The part turns a motor's drive through a right angle, at about 3,400 rpm, on a fixed 2 mm steel pin. Take heights along the pin from the case's inner face. The motor's PA6 pinion has 8 teeth, module 0.5, shift +0.4 and a tip radius of 2.6 mm; its axis crosses the pin at 9.4 mm, its teeth begin 4.65 mm from the pin, and it must be slowed 3.25 times. A 36-tooth PA6 gear, shift −0.4, stands 11.25 mm away between 8.5 and 11.2 mm and must turn 4 times slower than this part. A 5.5 mm shaft runs on that same axis. A rest lies at 5.0 mm and the next gear on the pin at 12.5 mm. It carries 8 mN m at stall; 20,000 are made a year.

A face gear takes the right angle without the exact axial setting that bevels need. It has 26 teeth, and 9 spur teeth stand on it for the next stage. Acetal suits it, with PA6 on both sides and a steel pin at 3,400 rpm.

The face teeth work between radii of 6.3 and 7.4 mm. Inside 6.1 mm the motor's pinion has no involute left to roll on, and farther out the teeth run to a point: at 7.4 mm their tips are already only 0.28 mm wide. The disc's edge at 7.5 mm passes the neighbouring shaft with 1 mm to spare.

The spur teeth run up to 12.4 mm, well past the gear that they drive, so that they also space the next gear on the pin. The underside is at 5.1 mm, which leaves 0.1 mm of play at each end. The bore is 2.1 mm, with 0.6 mm of wall under the spur teeth.

The model, in CadQuery:

```python
"""Crown gear."""

import math
import cadquery as cq

BOX_T = 18.8
BOX_HALF = BOX_T / 2
PIN_RUN = 0.1
PIN_D = 2
LEAD_IN = 0.3  # on bores and shaft ends
MODULE = 0.5
BACKLASH = 0.1
PINION, CROWN = 8, 26  # teeth
STAGES = ((9, 36), (16, 28), (14, 30))  # teeth of pinion and wheel, from the crown gear on
TOOTH_FORMS = {8: (0.4, 0.8, 1.25), 9: (0.4, 0.9, 1.55), 36: (-0.4, 1.25, 1.25), 16: (0.6, 0.95, 1.5), 28: (-0.1, 1.2, 1.25), 14: (0.5, 0.95, 1.45), 30: (0, 1.15, 1.3)}
CROWN_Z = (5.1, 6.65, 7.65, 12.4)  # underside, tooth roots, tooth tips, top of its pinion
CROWN_R = (6.3, 7.4)


def polar(radius, degrees):
    return radius * math.cos(math.radians(degrees)), radius * math.sin(math.radians(degrees))


def lead_in(diameter):
    """The chamfer of a bore whose mouth lies on z = 0 and opens upward."""
    cone = cq.Solid.makeCone(diameter / 2 + LEAD_IN, diameter / 2 - LEAD_IN, 2 * LEAD_IN, cq.Vector(0, 0, 0), cq.Vector(0, 0, -1))
    return cq.Workplane(obj=cone)


def tooth_angle(teeth, radius):
    """Half the angle that an involute tooth takes up at a radius, at 20 degrees of pressure angle."""
    pitch_r, pressure, shift = MODULE * teeth / 2, math.radians(20), TOOTH_FORMS[teeth][0]
    local = math.acos(min(pitch_r * math.cos(pressure) / radius, 1))
    thick = MODULE * (math.pi / 2 + 2 * shift * math.tan(pressure)) - BACKLASH / 2
    return thick / 2 / pitch_r + math.tan(pressure) - pressure - math.tan(local) + local


def gear(teeth, gap_on_x=False):
    """An involute outline with a tooth, or else a gap, on +x."""
    pitch_r, (shift, addendum, dedendum) = MODULE * teeth / 2, TOOTH_FORMS[teeth]
    root, tip = pitch_r + MODULE * (shift - dedendum), pitch_r + MODULE * (shift + addendum)
    foot = max(root, pitch_r * math.cos(math.radians(20)))
    radii = (root, foot, (foot + tip) / 2, tip)
    outline = cq.Workplane("XY")
    for k in range(teeth):
        middle = (k + gap_on_x / 2) * 360 / teeth
        rise, fall = ([polar(r, middle + way * math.degrees(tooth_angle(teeth, r))) for r in radii] for way in (-1, 1))
        outline = outline.lineTo(*rise[0]) if k else outline.moveTo(*rise[0])
        if foot > root:
            outline = outline.lineTo(*rise[1])
        outline = outline.threePointArc(rise[2], rise[3]).lineTo(*fall[3]).threePointArc(fall[2], fall[1])
        if foot > root:
            outline = outline.lineTo(*fall[0])
    return outline.close()


def crown_tooth_section(radius):
    """A face gear's tooth where the motor pinion rolls on it at this radius."""
    rolling = radius * PINION / CROWN
    slope = math.tan(math.acos(MODULE * PINION / 2 * math.cos(math.radians(20)) / rolling))
    half = math.pi * radius / CROWN - rolling * tooth_angle(PINION, rolling) - BACKLASH / 2
    root, tip = ((half + (BOX_HALF - z - rolling) * slope, z) for z in CROWN_Z[1:3])
    return [(-root[0], root[1] - 0.2), (root[0], root[1] - 0.2), root, tip, (-tip[0], tip[1]), (-root[0], root[1])]


bottom, roots, _, top = CROWN_Z
tooth = (
    cq.Workplane("YZ", origin=(CROWN_R[0], 0, 0))
    .polyline(crown_tooth_section(CROWN_R[0]))
    .close()
    .workplane(offset=CROWN_R[1] - CROWN_R[0])
    .polyline(crown_tooth_section(CROWN_R[1]))
    .close()
    .loft()
)
teeth = cq.Workplane("XY").polarArray(0, 0, 360, CROWN).eachpoint(lambda loc: tooth.val().moved(loc))
pinion = gear(STAGES[0][0], gap_on_x=True).extrude(top - roots).translate((0, 0, roots))

result = (
    cq.Workplane("XY", origin=(0, 0, bottom))
    .circle(CROWN_R[1] + 0.1)
    .extrude(roots - bottom)
    .union(teeth)
    .union(pinion)
    .cut(cq.Workplane("XY").circle((PIN_D + PIN_RUN) / 2).extrude(top))
    .cut(lead_in(PIN_D + PIN_RUN).translate((0, 0, top)))
)
```
